Wires reach a drone's gimbal through a capsule slip ring, which hangs in the bore of a turning shaft. A fixed support must span the shaft's end and hold the capsule on the axis.

Heights are from the top of the deck round the shaft:
- Shaft: 30 mm across, ending at 14.4 mm. Its locknut is 45 mm across.
- Two of the motor's M3 × 12 screws can be used, 42.5 mm from the axis, on opposite sides at 45°. They need to pass the deck and cap, 3.9 mm together, and 4.5 mm of thread.
- Capsule: 12.5 mm across, 26 mm long below a 2 mm flange. Two 2.2 × 6.5 mm tapping screws hold it, 12 mm either side of the axis.
- The leads above limit the capsule's seat to 22 mm high.
- The load is only the capsule's drag and its leads. Nothing may touch the shaft.

40 are needed a year.

With hardly any load and an awkward shape, this is a piece for sintered PA12, printed with its deck down. No tool is needed, and the tapping screws cut their own thread in 1.7 mm holes.

Two 9.6 mm feet stand on the motor's own screws, so the deck needs no further holes. The screw heads sit deep in the feet, on 3 mm of nylon. That leaves an M3 × 12 with 5.1 mm beyond deck and cap, enough to fill the 4.5 mm thread.

The capsule's seat is 20 mm high and the arm 4.5 mm thick, so the underside lies at 15.5 mm, 1.1 mm above the turning shaft. The thickness also matches the screws: 6.5 mm less the capsule's 2 mm flange is 4.5 mm, so their points end level with the underside.

A 31 mm hub surrounds the 12.9 mm bore and gives both small screws material to bite in. The bore leaves 0.2 mm round the capsule.

The model, in CadQuery:

```python
"""Yaw bridge."""

import math

import cadquery as cq

PRINT_PLAY = 0.4
YAW_STATOR = 76
CAPSULE_D = 12.5
CAPSULE_SCREWS = [(-12, 0), (12, 0)]
YAW_BRIDGE_H = 20
CLEARANCE = {2: 2.4, 2.5: 2.9, 3: 3.4, 4: 4.5}
COUNTERBORE = 6.5


def polar(r, angle):
    return (r * math.cos(math.radians(angle)), r * math.sin(math.radians(angle)))


def bolt_circle(pcd):
    return [polar(pcd / 2, angle) for angle in (45, 135, 225, 315)]


def drive_screws(stator):
    return bolt_circle(stator + 9)


BRIDGE_SEAT = 3


def bridge(feet, height, arm, hub, bore, seat, pilots):
    """Two feet on a pair of a drive's screws, and an arm across the axis."""
    top = cq.Workplane("XY", origin=(0, 0, height - arm))
    return (
        cq.Workplane("XY")
        .pushPoints(feet)
        .circle(9.6 / 2)
        .extrude(height)
        .union(top.slot2D(2 * math.hypot(*feet[0]) + 10, 10, 45).extrude(arm))
        .union(top.circle(hub).extrude(arm))
        .faces(">Z")
        .workplane(origin=(0, 0, height))
        .tag("top")
        .hole(bore)
        .workplaneFromTagged("top")
        .pushPoints(feet)
        .cboreHole(CLEARANCE[3], COUNTERBORE, height - seat)
        .workplaneFromTagged("top")
        .pushPoints(pilots)
        .hole(1.7)
    )


def make_yaw_bridge():
    """Holds the yaw slip ring's body in the shaft's bore. The ring's screws end within its arm, clear of the shaft."""
    return bridge(
        drive_screws(YAW_STATOR)[::2], YAW_BRIDGE_H, 4.5, 15.5, CAPSULE_D + PRINT_PLAY, BRIDGE_SEAT, CAPSULE_SCREWS
    )


result = make_yaw_bridge()
```
